Please design the white front frame of a robot's head, 200 a year. Datum: screen centre, on the face's front surface; depths run backward.

A 3 mm face plate lies flush in it: 241 × 202 mm with R58 corners, its sides bowed outward to R545, its top and bottom to R795. A bump on top, 82 mm wide at its R7 corners, rises to z 133; its flanks spread downward by 12° each and run into the outline with R6. Bonded behind the plate is a 204 × 134 × 5 mm display. The rear shell meets the frame at depth 19, 5 mm outside the plate's outline.

It carries, screwed on from behind:

- the head's bracket, depth 13, x ±42, z ±78
- the gaiter's frame, depth 13, x ±75, z −78
- the camera board, depth 17, x 1 and 29, z 100
- the microphones, depth 13.5, x −39 and −21, z 96

Lens at 15/100, microphone at −33/96, light sensor at 15/120. A 124 mm wide neck passes the chin as the head nods; below z −97 the space from depth 9 backward stays free over a width of 128 mm, so that fingers keep 25 mm between chin and neck when the head is bowed to its stop. Visitors push the head with 60 N.

So many seats at different depths in one visible part speak for injection moulding, even at this number; the frame is only about 19 mm deep, so the mould stays small. The material is white ABS with 2.5 mm walls, which needs no paint.

A rebate 3.1 mm deep takes the face plate and 0.1 mm of glue, with 0.2 to 0.3 mm of gap round its edge. The floor behind it is the glue land. A 205 × 135 mm opening lets the display through, and small holes serve lens, microphone and light sensor.

The outer wall flares from 2.5 mm outside the plate to 5 mm at the rear seam, which gives the draft. Inside, the floor meets the wall with R1.25, which eases the flow and the stress. Floor, wall and the rebate's rim still meet in a spot about 3.5 mm thick, which may leave a faint sink line outside; a fine texture in the mould hides it.

Round bosses, 6 mm at the tip and drafted by 1 degree, rise to each part's depth, with 2.3 mm pilot holes for 2.9 mm tapping screws. The chin is cut away 128 mm wide from depth 9, for the neck.

CAD program (CadQuery, mm):

```python
"""Head front. The screen's centre on the face's front surface lies at (0, -130, 1070); depth runs along +y, and z is up."""

import math
import cadquery as cq

BOND = 0.1
NECK_Y = -45
NECK_W = 124
TILT_Z = 1070
FACE_Y, FACE_W, FACE_H, FACE_R, FACE_CROWN, FACE_T = -130, 241, 202, 58, 4, 3
BUMP_W, BUMP_TOP, BUMP_SLANT, BUMP_R, BUMP_BLEND = 82, 1203, 12, 7, 6
LENS_AT = (15, 1170)
MIC_AT = (-33, 1166)
LIGHT_AT = (15, 1190)
LIGHT_D = 3
MOULDED = 2.5  # wall of the moulded covers
INSIDE_R = MOULDED / 2
HEAD_PARTING = FACE_Y + 19
THROAT_W = NECK_W + 4
THROAT_FRONT = NECK_Y - 76
WEB_Y, DISPLAY = FACE_Y + 13, (204, 134, 5)
SIDES = (-1, 1)


def tan(degrees):
    return math.tan(math.radians(degrees))


def both(*points):
    """Each point and its twin on the other side of x = 0."""
    return [(side * p[0], *p[1:]) for p in points for side in SIDES]


def four(x, y):
    return both((x, -y), (x, y))


def front_plane(y):
    """Sketch x is x, sketch y is z, and the normal points to the front."""
    return cq.Workplane("XZ", origin=(0, y, 0))


def face_outline(inset):
    """The head across y, without the camera bump: four crowned sides and round corners."""
    sag = 2 * FACE_CROWN
    outline = cq.Sketch().push([(0, TILT_Z)]).rect(2 * FACE_W, 2 * FACE_H).reset()
    for turn, out, along in ((0, FACE_W, FACE_H), (90, FACE_H, FACE_W), (180, FACE_W, FACE_H), (270, FACE_H, FACE_W)):
        r = ((along / 2 - sag) ** 2 + sag ** 2) / (2 * sag)
        a = math.radians(turn)
        centre = ((r - out / 2) * math.cos(a), TILT_Z + (r - out / 2) * math.sin(a))
        outline = outline.push([centre]).circle(r - inset, mode="i").reset()
    return outline.vertices().fillet(FACE_R - inset).reset()


def blended_outline(inset):
    """The face's outline, with the bump blended into it."""
    foot = TILT_Z + 50
    top = BUMP_TOP - inset
    w = BUMP_W / 2 - inset
    spread = (top - foot) * tan(BUMP_SLANT)
    reach = BUMP_W / 2 + 3 * RIM
    junctions = cq.selectors.BoxSelector((-reach, foot + 1, -1), (reach, BUMP_TOP - 2 * BUMP_R, 1))
    return (
        face_outline(inset)
        .polygon([(w + spread, foot), (w, top), (-w, top), (-w - spread, foot), (w + spread, foot)])
        .clean()
        .reset()
        .vertices(">Y")
        .fillet(max(BUMP_R - inset, 2))
        .reset()
        .vertices(junctions)
        .fillet(BUMP_BLEND + inset)
        .reset()
    )


def face_body(y0, inset0, y1, inset1):
    """The face's outline with its bump, from one inset at y0 to another at y1."""
    return (
        front_plane(y0)
        .placeSketch(
            blended_outline(inset0),
            blended_outline(inset1).moved(cq.Location(cq.Vector(0, 0, y0 - y1))),
        )
        .loft(ruled=True)
    )


RIM = 5  # the head's shells stand so far outside the face plate at their parting


def shifted(points, dx, dy):
    return [(x + dx, y + dy) for x, y in points]


WEB_SCREWS = shifted(four(42, 78), 0, TILT_Z)  # x and z, as are the next three
GAITER_SCREWS = both((75, TILT_Z - 78))
LENS_SCREWS = shifted(both((14, 0)), *LENS_AT)
MIC_SCREWS = shifted(both((9, 0)), MIC_AT[0] + 3, MIC_AT[1])


def drill(plane, points, d, depth):
    """Holes into the face that the plane lies on."""
    return plane.pushPoints(points).circle(d / 2).extrude(-depth)


def boss(plane, points, d, height):
    """Moulded bosses that rise from the plane, with draft; d is at the tip."""
    return plane.pushPoints(points).circle(d / 2 + height * tan(1)).extrude(height, taper=1)


PILOT = 2.3  # for a 2.9 screw in ABS
LAND_Y = FACE_Y + FACE_T + BOND  # the face plate is bonded to this land
LENS_BOARD_Y, MIC_BOARD_Y = FACE_Y + 17, FACE_Y + 13.5


def back_plane(y):
    """A face that looks back; its x is the product's -x."""
    return cq.Workplane(cq.Plane(origin=(0, y, 0), xDir=(-1, 0, 0), normal=(0, 1, 0)))


def from_behind(points):
    return [(-x, z) for x, z in points]


def head_front_outside():
    return face_body(FACE_Y, -MOULDED, HEAD_PARTING, -RIM).cut(face_body(FACE_Y - 1, -0.35, LAND_Y, -0.2))


def throat(y0, y1, r, height):
    """The neck's way through the whole tilt, from a shell's open rim at y0 to its end at y1."""
    w = THROAT_W / 2
    wide = w + abs(y1 - y0) * tan(1)
    return (
        cq.Workplane("XY", origin=(0, 0, TILT_Z - 112))
        .polyline([(wide, y0), (w, y1), (-w, y1), (-wide, y0)])
        .close()
        .extrude(height)
        .edges("|Z")
        .edges("<Y")
        .fillet(r)
    )


floor = LAND_Y + MOULDED
hollow = face_body(floor, -0.5, HEAD_PARTING, MOULDED - RIM).faces("<Y").edges().fillet(INSIDE_R)

window = (
    front_plane(LAND_Y)
    .center(0, TILT_Z)
    .rect(DISPLAY[0] + 1, DISPLAY[1] + 1)
    .extrude(-MOULDED)
    .edges("|Y")
    .fillet(1.5)
)
shell = head_front_outside().cut(hollow).cut(window)
for at, r in ((LENS_AT, 9), (MIC_AT, 3), (LIGHT_AT, LIGHT_D / 2 + 0.5)):
    shell = shell.cut(front_plane(LAND_Y).pushPoints([at]).circle(r).extrude(-MOULDED))
shell = shell.cut(throat(HEAD_PARTING + 5, THROAT_FRONT, 8, 15))
for points, y in ((WEB_SCREWS + GAITER_SCREWS, WEB_Y), (LENS_SCREWS, LENS_BOARD_Y), (MIC_SCREWS, MIC_BOARD_Y)):
    shell = shell.union(boss(back_plane(floor), from_behind(points), 6, y - floor))
    shell = shell.cut(drill(back_plane(y), from_behind(points), PILOT, y - floor + 1))

result = shell
```
